- Job: guard four wires through the middle of a robot joint's spinning rotor, and bring the output's angle to an encoder at the rear.
- All positions run from the output flange's face.
- Front: bonded in a Ø17.03 seat from 3.5 to 17.7; an O-ring for Ø17 follows, up to 20.4.
- A lip seal for Ø17 runs on it from 56 to 59, at up to 3,560 rpm, in grease.
- A 17 × 23 × 4 ball bearing supports it from 165.5 to 169.5.
- The encoder hub, bore Ø17.01, sits from 169.5 to 177.6, with two M2 set screws at 175.6.
- Around it: a rotor bore of Ø19.5.
- Inside: two AWG14 and two AWG26 wires, which twist by ±175°. They need as much room as possible.
- Needed: 1,200 a year.

Seal, bearing and O-ring all want a smooth Ø17, while the wires want the largest bore. So the wall is only 1 mm: Ø16.99 outside, 15 inside.

At 3,560 rpm the seal's lip rubs at π × 0.017 × 59 = 3.2 m/s. That would groove soft steel or aluminium, so the tube is 42CrMo4, hardened to about 50 HRC and ground. The hard surface also resists the points of the set screws. Drawn tube needs only sawing, chamfering and rounding before that; drilling 173.5 mm deep from bar would be slow.

One diameter runs the whole length, so it can be ground straight through. That leaves fine spiral marks, which would pump grease past the seal's lip, so the lip's track, from 55 to 60, is plunge-ground last. A 0.5 mm chamfer at the rear leads it through the seal and the bearing. The tube ends at 177, which is 0.6 mm inside the hub and still beyond the set screws. Around it, 1.25 mm stays free to the rotor.

Left sharp, the bore's edges could cut the wires' insulation as they are drawn in or twist. So both are rounded to 0.2 mm before hardening; at the chamfered rear end, 0.3 mm of flat face remains.

CAD program (build123d, mm):

```python
"""Large cable tube. Hardened and ground for the inner seal's lip, the O-ring and the bearing at its free end."""

from collections import namedtuple
from build123d import *

MODULE = dict(
    name=("Large", "Medium", "Small"),
    barrel_d=(145, 111, 77), port_d=(142, 108, 75), blend=(4, 3, 3),
    nose_z=(15.5, 12, 9.5), axis_z=(106, 84, 56.5), port_x=(91, 70, 46),
    rim_z=(174, 130, 90.5), cap_z=(205, 161, 121), cap_edge=(6, 5, 4), cap_wall=(3, 2.5, 2),
    # keyhole coupling
    flange_d=(136, 102, 71), flange_t=(9, 7, 5.5), lip=(7, 6, 5), hub_d=(94, 72, 48),
    stud=(6, 4, 3), stud_l=(20, 16, 12), studs=(12, 12, 10), stud_circle=(114, 87, 60),
    keyhole_d=(12.5, 9.5, 7.5), twist=(10, 10, 12), lock=(3, 3, 2.5), lock_l=(8, 8, 6), stretch=(1.6, 1.2, 0.5), fitting_bore=(76, 56, 34),
    # webs and wire way in the side port
    pocket_d=(98, 74, 51), eye_d=(44, 36, 26), web=(5, 4, 3.5), webs=(8, 8, 6), way_w=(16, 12, 10), way_x=(61.5, 46, 30),
    # strain wave gear with its crossed roller bearing
    gear=(32, 25, 17), gear_d=(130, 98, 68), gear_z=(74, 58, 42), race_d=(98, 74, 50), race_w=(20, 16, 11),
    pitch_d=(81, 63, 43), spline_d=(109, 81, 54), spline_w=(14, 10, 7), pilot_d=(52, 40, 28),
    bolt=(5, 4, 3), bolt_l=(25, 20, 14), bolts=(12, 12, 8), bolt_circle=(119.5, 89.5, 61), bolt_sink=(5.5, 4.5, 3.5),
    drive=(8, 6, 4), drive_l=(20, 16, 12), drive_circle=(72, 56, 38),
    # The gears are rated at 2000 rpm, and bear a mean load of 280, 140 and 50 N m; at 80% the motors give 307, 134 and 32 N m without end.
    ratio=(120, 120, 100), rated=(180, 87, 25), peak=(430, 200, 55),
    # motor and its shaft
    bearing=("6005", "6804", "6802"), seat_d=(25, 20, 15), bearing_d=(47, 32, 24), bearing_w=(12, 7, 5),
    seal_d=(42, 28, 21), seal_w=(5, 4, 4), shaft_way=(33, 23, 18), web_z=(94, 72, 53),
    stator_d=(115, 85, 55), stator_bore=(74, 52, 32), stator_l=(39, 27, 16), winding=(7, 6, 3),
    shaft_d=(32, 25, 18), shaft_bore=(19.5, 16, 11), watts=(900, 450, 150), motor_nm=(3.2, 1.4, 0.4),
    # The bearings' spring holds the rotor on its front seat against the wave generator's thrust, 270, 162 and 65 N at peak torque
    preload_n=(300, 190, 80), preload_bore=(40.5, 27.4, 20.4),
    # Pin brake and slip clutch. Two linings with a friction of 0.35 slip at 3, 1.4 and 0.45 N m: 360, 168 and 45 N m at the joint,
    # over the full load and under the gear's peak
    clutch_d=(30, 24, 18), clutch_t=(2, 2, 1), star_d=(46, 37, 27), star_t=(1.5, 1.5, 1),
    spring_d=(38, 30, 24), spring_l=(6, 4, 2.5), spring_free=(12, 9, 6.5), spring_n=(225, 130, 57),
    clip_t=(1.5, 1.2, 1.2), clip_groove=(28.6, 22.9, 17), clip_land=(3, 2.2, 1.8),  # DIN 471
    pin_r=(38, 31, 21), solenoid_d=(19, 19, 12), solenoid_l=(16, 16, 12), solenoid_thread=(10, 10, 6), solenoid_pitch=(1, 1, 0.75), pin_d=(5, 5, 3),
    # carrier, encoders, cable tube and drive board
    room_d=(136, 103, 70), carrier_z=(149, 112, 79.5), carrier_t=(6, 5, 5), fix=(4, 3, 3), fix_l=(12, 10, 10), fix_r=(63, 47, 31.5),
    tube_d=(17, 15, 10), tube_bore=(15, 13, 8), tube_bearing=("6703", "6702", "6700"), tube_bearing_d=(23, 21, 15), tube_seal_d=(23, 21, 14),
    plate_d=(40, 33, 25), plate_screw=(3, 2.5, 2), plate_circle=(32, 26, 19.5), bush_bore=(7.2, 3.8, 3.8), bush_seat=(10, 6, 6), bush_d=(14, 8.5, 8.5),
    code_d=(42, 36, 26), code_bore=(28, 24, 18), reader_r=(33, 26, 20), lead_r=(53, 39, 25.6),
    bus_amps=(12, 4, 4), motor_amps=(21, 12, 3), motor_wire=("AWG14", "AWG18", "AWG24"), lead_l=((75, 55, 75), (60, 50, 65), (48, 45, 55)),
    twist_l=(190, 144, 108), port_tails=((35, 50), (27, 40), (23, 36)), centre_tails=((41, 27), (23, 26), (24, 25)),  # bus wires: in the tube, and to power and CAN
    bus_out=((-42, -2), (-28, -2), (-25, 9)),
    board_d=(112, 92, 66), spacer_l=(25, 20, 18), spacer_r=(47, 38, 27), standoff_l=(40, 35, 27), standoff_r=(56, 42, 28),
)
Module = namedtuple("Module", MODULE)
LARGE, MEDIUM, SMALL = (Module(*column) for column in zip(*MODULE.values()))
LEAD_IN = 0.5
TUBE_PLAY = 0.01
BUSH_LIP = 1.5
HUB_L = 8.5
HUB_COLLAR = 4
CODE_T = 1.5
CODE_GAP = 0.5
BOARD_T = 1.6


def outline(points, plane=Plane.XY):
    """A closed outline; a third number breaks that corner: a chamfer, or a radius if negative."""
    with BuildSketch(plane) as sketch:
        with BuildLine():
            Polyline([p[:2] for p in points], close=True)
        make_face()
        for x, y, size in (p for p in points if len(p) == 3):
            corner = sketch.vertices().sort_by_distance((x, y, 0))[0]
            chamfer(corner, size) if size > 0 else fillet(corner, -size)
    return sketch.sketch


def half_section(*points):
    """The half section of a round piece, from (diameter, z) corners."""
    return outline([(d / 2, *rest) for d, *rest in points], Plane.XZ)


def rear_z(s):
    """The rear bearing's outer face."""
    return s.carrier_z + s.bearing_w


def hub_z(s):
    """Where the motor hub ends and the output hub begins."""
    return rear_z(s) + HUB_L


def reader_z(s):
    return hub_z(s) + CODE_GAP


def output_code_z(s):
    return reader_z(s) + BOARD_T + CODE_GAP


def cable_tube_span(s):
    return BOARD_T + BUSH_LIP + 0.4, output_code_z(s) + CODE_T + HUB_COLLAR - 0.6


s = LARGE

(root, end), d = cable_tube_span(s), s.tube_d - TUBE_PLAY
with BuildPart() as part:
    # Both edges of the bore are rounded, to spare the wires' insulation
    revolve(half_section((s.tube_bore, root, -0.2), (d, root), (d, end, LEAD_IN), (s.tube_bore, end, -0.2)))

result = part.part
```
